Datum: centre line, z = 0 at the wedge's rear face, z forward.

- Turns the 8 mm axial stroke of an air piston into 8 mm of radial travel at three jaws, pushing and pulling.
- Jaws at 0, 120 and 240° have sloping T-slots: head space 7.92 wide and 3.12 deep, neck 4.3 wide, lips 3 thick. The slot's outer face starts at radius 22, z 0, and leans inward going forward.
- Behind it, a 10 mm hole with an O-ring seal leads to the piston, which seats at z −17 in a 10 mm recess and takes an M5 screw.
- Room in front: a cover at z 8.5 at the end of the stroke.
- It is dropped in from the front, with the jaws drawn outward.
- Pull up to 1,608 N; greased sliding, 500,000 cycles between greasings.
- Our grinders reach outside faces only. Yearly need: 600.

Equal travels fix the ramps at 45°. Arms and rod are one piece of 16MnCr5, so no joint carries the pull between them. It is turned, milled to three arms and case hardened; the rod is ground to 9.94 mm.

Each arm is a T: a head 7.8 mm wide and 3 thick on a 3.8 mm web. No wheel of ours reaches under the head, so it is milled to size before hardening, and 0.12 mm of play allows for that.

At full pull a hook carries 1,608 / 3 × √2 = 758 N. With the jaws open about 6 mm of its length is engaged, so the web sees 758 / (3.8 × 6) = 33 MPa.

The body is 8 mm high and 42 mm across. The arm tips narrow from radius 19.8 to find their slots, and the rod's end is tapered to pass its seal.

CAD program (build123d, mm):

```python
"""Wedge."""

from math import cos, radians, sin, tan
from build123d import *

JAW_ANGLES = (0, 120, 240)
STROKE = 8
PLAY = 0.06  # the rod's running fit in its hole, of which the hole's hard anodising takes half
PITCH = {2.5: 0.45, 3: 0.5, 4: 0.7, 5: 0.8}
THREAD_LEAD = 0.2
CARBIDE_POINT = 140
GUIDE_Z = 26
BORE_DEPTH = 20
ROD_LEAD = 0.45
SEAL_LEAD_L = 1.2
ROD_HOLE_D = 10
SPIGOT_H = 4
PISTON_T = BORE_DEPTH - SPIGOT_H - STROKE
ROD_SEAT_DEPTH = 2.5
PISTON_SCREW = 5
ROD_THREAD = 8
ROD_DRILLED = 10.5
RAMP_ANGLE, RAMP_FOOT_R = 45, 22
WEDGE_D, WEDGE_H, WEDGE_GAP = 42, 8, 0.5
ARM_W, WEB_W, ARM_BLEND = 7.8, 3.8, 5.5
HOOK_T, LIP_T, HOOK_ROOM = 3, 3, 0.25
ARM_LEAD_R = 19.8  # from here each arm's tip narrows at 45 degrees, to find its slot
ROD_D = ROD_HOLE_D - PLAY
ROD_L = GUIDE_Z + WEDGE_GAP - SPIGOT_H - PISTON_T + ROD_SEAT_DEPTH
ROD_RELIEF_D, ROD_RELIEF_W = 9.4, 1.5
FINGER_SEAT_Z = 14
FINGER_L = 48
JAW_Z = GUIDE_Z + PLAY / 2
FINGERTIP_Z = JAW_Z + FINGER_SEAT_Z + FINGER_L
ON_BASE = (Align.CENTER, Align.CENTER, Align.MIN)
OUTWARD = (Align.MIN, Align.CENTER)
BELOW = (Align.CENTER, Align.MAX)
TO_REAR = Rot(180, 0, 0)


def turned(angle, x, y=0):
    """The point x, y of a frame that is turned by angle about the centre line."""
    c, s = cos(radians(angle)), sin(radians(angle))
    return x * c - y * s, x * s + y * c


def ramp_section(x, z):
    """The plane across a ramp whose foot is at x, z: its y points out of the ramp, its z runs up it."""
    return Plane((x, 0, z), x_dir=(0, -1, 0), z_dir=(-sin(radians(RAMP_ANGLE)), 0, cos(radians(RAMP_ANGLE))))


WEDGE_RAMP = ramp_section(RAMP_FOOT_R, 0)


def tap_drill(size):
    return round(size - PITCH[size], 2)


def point_length(d, point=CARBIDE_POINT):
    return d / 2 / tan(radians(point / 2))


class Revolved(BasePartObject):
    """A solid of revolution about z, from the corners (radius, z) of its half section."""

    def __init__(self, *corners, mode=Mode.ADD):
        section = Face(Wire.make_polygon([(r, 0, z) for r, z in corners]))
        super().__init__(Solid.revolve(section, 360, Axis.Z), mode=mode)


class TappedHole(Revolved):
    """A tapped hole along -z: lead-in, thread at its major diameter, and the tap drill's hole beyond."""

    def __init__(self, size, thread, drilled=None, point=CARBIDE_POINT):
        r, core = size / 2, tap_drill(size)
        end = [(0, -thread)]
        if drilled:
            end = [(core / 2, -thread), (core / 2, -drilled), (0, -drilled - point_length(core, point))]
        super().__init__((0, 0), (r + THREAD_LEAD, 0), (r, -THREAD_LEAD), (r, -thread), *end, mode=Mode.SUBTRACT)


def wedge_star():
    """The wedge's three arms with their narrowed tips, drawn on past its rim."""
    with BuildSketch() as star:
        with PolarLocations(0, 3):
            Rectangle(RAMP_FOOT_R, ARM_W, align=OUTWARD)
        fillet(star.vertices().sort_by_distance((0, 0, 0))[:3], ARM_BLEND)
        chamfer(star.vertices().sort_by_distance((0, 0, 0))[-6:], RAMP_FOOT_R - ARM_LEAD_R)
    return star.sketch


HANG = Location((0, 0, FINGERTIP_Z), (180, 0, -90))


def point(angle, x, y, z):
    """A point of the gripper's frame, as it hangs."""
    return [round(v, 3) for v in (HANG * Pos(*turned(angle, x, y), z)).position]


rod, relief = ROD_D / 2, ROD_RELIEF_D / 2
with BuildPart() as wedge:
    extrude(wedge_star(), WEDGE_H)
    Cylinder(WEDGE_D / 2, WEDGE_H, align=ON_BASE, mode=Mode.INTERSECT)

    # Each arm: the ramp on its back, and a groove in each flank that leaves a T
    for angle in JAW_ANGLES:
        with BuildSketch(Plane(Rot(0, 0, angle) * WEDGE_RAMP.location)):
            Rectangle(2 * ARM_W, WEDGE_H, align=(Align.CENTER, Align.MIN))
            with Locations((0, -HOOK_T)):
                with GridLocations(WEB_W + ARM_W, 0, 2, 1):
                    Rectangle(ARM_W, LIP_T + HOOK_ROOM, align=BELOW)
        extrude(amount=WEDGE_D, both=True, mode=Mode.SUBTRACT)

    Revolved((0, 0), (relief, 0), (relief, -ROD_RELIEF_W), (rod, -ROD_RELIEF_W), (rod, SEAL_LEAD_L - ROD_L), (rod - ROD_LEAD, -ROD_L), (0, -ROD_L))
    with Locations(Pos(0, 0, -ROD_L) * TO_REAR):
        TappedHole(PISTON_SCREW, ROD_THREAD, ROD_DRILLED)

result = wedge.part
```
